On the forearm of a prosthesis, this cover protects a muscle sensor and presses its board onto a sponge gasket that keeps sweat out; 40 a year are needed. Take the board's underside as z = 0 and the line through two M3 threads, 12 mm apart and starting at z = -3, as y = 0: the board is 15 by 20 by 1 mm, centred at y = -15, its plug rises to z = 3.8, and a 4 mm wide ribbon leaves along the middle toward the threads and down into the case. The case has a recess 20.4 mm wide, from y = -27.2 to 2 and on to 3.8 round each thread, with its floor at z = -0.6; sleeves slide over the cover, so it should stay under 8 mm high.

Sleeves and sweat call for a low, closed lid. It is printed solid in PLA with its outer face up, in 0.1 mm layers.

The pocket has a step: it fits the board's outline with 0.2 mm of play, then narrows by 0.9 mm a side. That ledge holds the board's long edges down against the sponge. Above it the pocket goes up to 4.4 mm, clear of the plug at 3.8 mm, under a 1.6 mm roof.

The top stands at 6 mm, and the sides lean in from 20 to 16.5 mm. At the screw end the roof slopes down to two round ears only 2 mm high, so M3 × 8 screws reach 3 mm into the threads. A 4.2 mm channel lets the ribbon out between them. The Greek-key relief is 0.7 mm deep and leaves 0.9 mm of roof.

The model, in FreeCAD:

```python
"""Sensor cover."""

import math

import FreeCAD as App
import Part
from FreeCAD import Vector

PLAY = 0.3  # step toward +Y from the ears' inner edge to the top's end, and again to the cuts above the ears
FIT = 0.2  # gap between the board's outline and the pocket
SENSOR_W = 15
SENSOR_L = 20
SENSOR_T = 1
SENSOR_Y = -15
POD_W, POD_TOP_W, POD_L, POD_NOSE, POD_H, POD_BASE, POD_FOOT = 20, 16.5, 27, 1.8, 6, -0.6, 1
POD_ROOF = 1.6
RIBBON_W = 4.8
POD_SCREW_X, POD_EAR_R, POD_EAR_Z = 6, 3.6, 2
KEY_PITCH, KEY_SPINE, KEY_HOOK, KEY_BORDER, KEY_LINE, KEY_DEEP, KEY_SLOPE = 8, 4, 1.3, 6, 1.2, 0.7, 25


def block(x0, x1, y0, y1, z0, z1):
    return Part.makeBox(x1 - x0, y1 - y0, z1 - z0, Vector(x0, y0, z0))


def across_x(points, x0, x1):
    """A prism along X on an outline of (y, z)."""
    outline = [Vector(x0, y, z) for y, z in points]
    return Part.Face(Part.makePolygon(outline + outline[:1])).extrude(Vector(x1 - x0, 0, 0))


def rounded_rectangle(width, y0, y1, z, radius):
    x, low, high = width / 2 - radius, y0 + radius, y1 - radius
    centres = [(x, high), (-x, high), (-x, low), (x, low)]
    arcs = [Part.makeCircle(radius, Vector(cx, cy, z), Vector(0, 0, 1), 90 * i, 90 * (i + 1))
            for i, (cx, cy) in enumerate(centres)]
    edges = []
    for arc, following in zip(arcs, arcs[1:] + arcs[:1]):
        edges += [arc, Part.makeLine(arc.Vertexes[-1].Point, following.Vertexes[0].Point)]
    return Part.Wire(edges)


def screw_hole(x, z, depth, d=3, sunk=0):
    """The clearance hole under a screw's head, with a counterbore above it."""
    tools = [Part.makeCylinder((d + 0.4) / 2, depth + 1, Vector(x, 0, z - depth))]
    if sunk:
        tools.append(Part.makeCylinder((2 * d + 0.3) / 2, sunk, Vector(x, 0, z)))
    return tools


def groove(x, y, z, width, length):
    """A groove's cutter, narrowing downward from a rectangle centred on x, y."""
    inset = KEY_DEEP * math.tan(math.radians(KEY_SLOPE))
    w, l = width / 2, length / 2
    cutter = Part.makeWedge(-w, 0, -l, -l + inset, -w + inset,
                            w, KEY_DEEP, l, l - inset, w - inset)
    cutter.rotate(Vector(0, 0, 0), Vector(1, 0, 0), -90)
    cutter.translate(Vector(x, y, z))
    return cutter


board = (SENSOR_Y - SENSOR_L / 2 - FIT, SENSOR_Y + SENSOR_L / 2 + FIT)
top_end = -POD_EAR_R + PLAY

sections = [rounded_rectangle(width, -POD_L, POD_NOSE, z, radius)
            for z, width, radius in ((POD_BASE, POD_W, 2), (POD_BASE + POD_FOOT, POD_W, 2), (POD_H, POD_TOP_W, 1.5))]
part = Part.makeLoft(sections, True, True)
part = part.cut(across_x([(top_end, POD_H), (POD_NOSE, POD_EAR_Z), (POD_NOSE + 1, POD_EAR_Z),
                          (POD_NOSE + 1, POD_H + 1), (top_end, POD_H + 1)], -15, 15))
for x in (-POD_SCREW_X, POD_SCREW_X):
    part = part.cut(block(*sorted((x, 2 * x)), top_end + PLAY, POD_NOSE + 1, POD_EAR_Z, POD_H))
part = part.removeSplitter()

for x in (-POD_SCREW_X, POD_SCREW_X):
    part = part.fuse(Part.makeCylinder(POD_EAR_R, POD_EAR_Z - POD_BASE, Vector(x, 0, POD_BASE))).removeSplitter()
    for tool in screw_hole(x, POD_EAR_Z, 4, sunk=POD_H):
        part = part.cut(tool)

for tool in (
    block(-SENSOR_W / 2 - FIT, SENSOR_W / 2 + FIT, *board, -1, SENSOR_T),  # its step holds the board's edges down
    block(-SENSOR_W / 2 + 0.7, SENSOR_W / 2 - 0.7, *board, 0, POD_H - POD_ROOF),
    across_x([(-6, -1), (0.4, -1), (0.4, 1), (-3, 3.4), (-6, 3.4)], -RIBBON_W / 2 + 0.3, RIBBON_W / 2 - 0.3),
):
    part = part.cut(tool)
part = part.removeSplitter()

middle, run = (top_end - POD_L) / 2, POD_L + top_end - 2
lines = [(x, 0, KEY_LINE, run) for x in (KEY_SPINE, KEY_BORDER)]  # Greek key: half of its grooves, as x, y, width and length
for k in (-1, 0, 1):
    lines += [((KEY_SPINE - KEY_HOOK) / 2, (k + 0.25) * KEY_PITCH, KEY_SPINE + KEY_HOOK + KEY_LINE, KEY_LINE),
              (-KEY_HOOK, (k + 0.125) * KEY_PITCH, KEY_LINE, KEY_PITCH / 4 + KEY_LINE)]
for side in (1, -1):
    for x, y, w, l in lines:
        part = part.cut(groove(side * x, middle + side * y, POD_H, w, l)).removeSplitter()

result = part
Part.show(result)
```
